Three small pumps share one support inside an instrument, on four rubber mounts 10 mm high with M4 threads, standing on the floor at (0, 0), (0, 26), (146, 0) and (200, 26) mm, x to the right and y to the rear. Two are peristaltic pumps of 110 g with a 28 mm motor behind the head and screw ears 48 mm apart; their heads may leak and must stand over a sump that runs from x = 25 to 225 and y = 36 to 66. The third, a 190 g vacuum pump, stands upright on ears 68 mm apart, and a carriage passes overhead, 63 mm above the floor and as far back as y = 4.

Two pumps want a vertical face and one a horizontal face, so a single bend does the job. The frame is an angle of 2 mm aluminium, laser-cut and folded once, 220 mm long, with a foot 50 mm deep and an upright 47 high. On its mounts it ends 57 mm above the floor.

The upright stands at the rear, with its back at y = 40, well behind the carriage's path. The peristaltic heads project behind it, over the sump, while their motors reach forward through 29 mm holes above the foot and stay 13 mm below the carriage. The two pumps are 62 mm apart: each is 57 mm wide over its ears, so 5 mm remains between them.

The vacuum pump takes the free left part of the foot. All screw holes are plain clearance holes, cut with the outline, so the frame needs no threads.

CAD program (CadQuery, mm):

```python
"""Pump frame. The brief's mount at (0, 0) lies here at x = 85, y = 62, and z = 0 is the foot's underside, 10 above the instrument's floor.
FLOOR_Z, PUMP_FRAME_Z and RINSE_PUMP_Z are heights above the ground on which the castors stand."""

import cadquery as cq

CLEAR = {3: 3.4, 4: 4.5, 5: 5.5, 6: 6.6}  # ISO 273 medium
BRACKET_T = 2
CASTOR_H = 72
PLINTH_T = 19
CABINET_H = 622
PLATE_T = 12
CABINET_Z = CASTOR_H + PLINTH_T
BASE_Z = CABINET_Z + CABINET_H
FLOOR_Z = BASE_Z + PLATE_T
PUMP_FRAME, MOUNT_H, PUMP_FRAME_H = (75, 295, 52, 102), 10, 47
PUMP_MOUNTS = [(85, 62), (85, 88), (231, 62), (285, 88)]
RINSE_PUMP_X, RINSE_PUMP_Z, RINSE_PUMP_HOLES = (196, 258), 761, 48
VACUUM_PUMP_AT, VACUUM_PUMP_HOLES = (134, 74), 68
PUMP_FRAME_Z = FLOOR_Z + MOUNT_H


def pair(apart, x=0, y=0):
    return [(x - apart / 2, y), (x + apart / 2, y)]


left, right, front, rear = PUMP_FRAME
t, z = BRACKET_T, RINSE_PUMP_Z - PUMP_FRAME_Z
foot = cq.Workplane("XY")
back = cq.Workplane("XZ", origin=(0, rear, 0))

result = (
    cq.Workplane("YZ", origin=(left, 0, 0))
    .moveTo(front, 0)
    .lineTo(rear - 2 * t, 0)
    .tangentArcPoint((rear, 2 * t), relative=False)
    .lineTo(rear, PUMP_FRAME_H)
    .lineTo(rear - t, PUMP_FRAME_H)
    .lineTo(rear - t, 2 * t)
    .tangentArcPoint((rear - 2 * t, t), relative=False)
    .lineTo(front, t)
    .close()
    .extrude(right - left)
    .copyWorkplane(foot)
    .pushPoints(PUMP_MOUNTS)
    .circle(CLEAR[4] / 2)
    .cutBlind(t)
    .copyWorkplane(foot)
    .pushPoints(pair(VACUUM_PUMP_HOLES, *VACUUM_PUMP_AT))
    .circle(CLEAR[3] / 2)
    .cutBlind(t)
    .copyWorkplane(back)
    .pushPoints([(x, z) for x in RINSE_PUMP_X])
    .circle(29 / 2)
    .cutBlind(t)
    .copyWorkplane(back)
    .pushPoints([p for x in RINSE_PUMP_X for p in pair(RINSE_PUMP_HOLES, x, z)])
    .circle(CLEAR[3] / 2)
    .cutBlind(t)
)
```
